This part stands inside the hollow rotor of a magnetically levitated pump and carries its magnets, motor and upper catch bearing. Sizes in mm, heights from its lower end.

1. Steel cores, 58.09 across, with loose rings between them, fill heights 8 to 86; the top one needs a square seat, and its coils stand 2.8 above it, within 42.2 across. They go in from below with coils fitted, cold, and must stay tight to 120 °C.
2. Bearing housing from below: spigot 58.04 × 6, face 74 across, four M4 on a 66 circle.
3. Catch bearing 37 × 7, bore 25, at 92 to 99, under a retainer of bore 33 with four M3 on a 45 circle.
4. Base: recess of 110, seat at height 5, six M5 on a 100 circle.
5. Rotor bore: 70 up to height 88, then 45° in to 55. It moves up to 0.15 off centre.
6. Coil heat must reach the base.
7. Gas with halogen traces; 1,000 yearly.

Two demands point to aluminium: it carries the coils' heat down to the base, and it grows more than steel. At 130 °C the 58 mm bore opens by 58 × 23.6 × 10⁻⁶ × 110 = 0.15 mm, so cold cores of 58.09 mm drop in. Cooled, they sit 0.09 mm tight. Heated together to 120 °C, they lose 0.07 mm of that and still hold.

The part is turned from 6061-T6 bar and nickel-plated. Its outside is 68 mm, which leaves 1 mm to the rotor and a 5 mm wall. The top cones in at 45° to a 53 mm nose that follows the rotor's bore.

The cores seat on a shoulder at 86 mm. An undercut, 58.6 mm by 1.5, keeps a corner radius from lifting the top core. A flange 109.95 mm across centres the column in the base. The M4 holes from below end at 11 mm, inside the flange, whose top is at 12; higher up the wall would be too thin for them.

The model, in build123d:

```python
"""Column. Stands inside the rotor's bell and carries the upper touchdown bearing, and the cores against an undercut shoulder.

The heights among the constants count from the pump's floor, 54 below the column's lower end; the solid's lower end is at 0."""

from collections import namedtuple
from itertools import accumulate
from math import cos, radians, sin, tan
from build123d import *

Bolts = namedtuple("Bolts", "m r n start")
COLUMN_BOLTS = Bolts(5, 50, 6, 0)
RETAINER_BOLTS, CUP_BOLTS = Bolts(3, 22.5, 4, 45), Bolts(4, 33, 4, 0)
CLEARANCE = {3: 3.4, 4: 4.5, 5: 5.5, 6: 6.6}
TAP_DRILL = {3: 2.5, 4: 3.3, 5: 4.2, 6: 5, 8: 6.8}
TAPPED = {3: 6, 4: 10, 5: 13, 6: 13.5}  # depth of blind threads
PLAY = 0.1
COLUMN_Z, COLUMN_D, NOSE_D, SKIRT_D, FLANGE_D, FLANGE_Z, FLANGE_TOP, CUP_THREAD = 54, 68, 53, 74, 110, 59, 66, 8.5
CORE_D = 58
SLOT_D = 44
Core = namedtuple("Core", "poles start width length build leads hole")
BEARING = Core(8, 0, 6, 12, 2.8, ("X1", "Y1", "COM", "X2", "Y2"), 0.6)
SENSOR = Core(4, 67.5, 5, 3, 1.5, ("OSCA", "X", "Y", "OSCB"), 0.6)
MOTOR = Core(6, 0, 6, 14, 4.7, ("U", "V", "W"), 1.2)
SHORT_RING = 7
LONG_RING = 10
HOUSING_SPIGOT = 6
END_PLAY = 2
UNDERCUT_D, UNDERCUT_W = CORE_D + 0.6, 1.5
LOW_BEARING_Z, _, LOW_SENSOR_Z, _, MOTOR_Z, _, TOP_SENSOR_Z, _, TOP_BEARING_Z, CORES_TOP = accumulate([
    COLUMN_Z + HOUSING_SPIGOT + END_PLAY, BEARING.length, SHORT_RING, SENSOR.length, LONG_RING, MOTOR.length,
    LONG_RING, SENSOR.length, SHORT_RING, BEARING.length])
TOP_RACE = (25, 37, 7)
TOP_RACE_Z = 146
COLUMN_TOP = TOP_RACE_Z + TOP_RACE[2]
RETAINER_BORE = 33


def polar(r, angle, z=0):
    return r * cos(radians(angle)), r * sin(radians(angle)), z


def circle_of(bolts, z=0):
    return [polar(bolts.r, bolts.start + 360 / bolts.n * i, z) for i in range(bolts.n)]


def turned(*corners, datum=0):
    """A solid of revolution. A corner is (diameter, height), or (diameter, height, chamfer or fillet, size)."""
    with BuildPart() as p:
        with BuildSketch(Plane.XZ) as s:
            Polygon(*[(d / 2, z - datum) for d, z, *_ in corners], align=None)
            for d, z, ease, size in (c for c in corners if len(c) == 4):
                ease(s.vertices().sort_by_distance((d / 2, z - datum, 0))[0], size)
        revolve(axis=Axis.Z)
    return p.part


def tapped(m, depth=None):
    """A blind thread with the tap drill's hole under it."""
    depth, core = depth or TAPPED[m], TAP_DRILL[m]
    floor = depth + m / 2
    return turned((0, 0), (0, -floor - core / 2 * tan(radians(20))), (core, -floor), (core, -depth), (m, -depth), (m, 0))


cone, undercut = CORES_TOP + 1, CORES_TOP - UNDERCUT_W
threads = {RETAINER_BOLTS: tapped(RETAINER_BOLTS.m), CUP_BOLTS: tapped(CUP_BOLTS.m, CUP_THREAD)}
with BuildPart() as p:
    add(turned(
        (CORE_D, COLUMN_Z, chamfer, 0.5), (SKIRT_D, COLUMN_Z, chamfer, 0.5), (SKIRT_D, FLANGE_Z),
        (FLANGE_D - PLAY / 2, FLANGE_Z, chamfer, 0.5), (FLANGE_D - PLAY / 2, FLANGE_TOP, chamfer, 0.5),
        (COLUMN_D, FLANGE_TOP, fillet, 2), (COLUMN_D, cone), (NOSE_D, cone + (COLUMN_D - NOSE_D) / 2),
        (NOSE_D, COLUMN_TOP, chamfer, 0.3), (TOP_RACE[1], COLUMN_TOP, chamfer, 0.3), (TOP_RACE[1], TOP_RACE_Z),
        (RETAINER_BORE, TOP_RACE_Z), (RETAINER_BORE, TOP_RACE_Z - 2), (SLOT_D + 2, TOP_RACE_Z - 2),
        (SLOT_D + 2, CORES_TOP), (UNDERCUT_D, CORES_TOP), (UNDERCUT_D, undercut), (CORE_D, undercut), datum=COLUMN_Z))
    with Locations(circle_of(COLUMN_BOLTS)):
        Hole(CLEARANCE[COLUMN_BOLTS.m] / 2)
    for bolts, z, tilt in (RETAINER_BOLTS, COLUMN_TOP - COLUMN_Z, 0), (CUP_BOLTS, 0, 180):
        with Locations(circle_of(bolts, z)):
            add(threads[bolts], rotation=(tilt, 0, 0), mode=Mode.SUBTRACT)

result = p.part
```
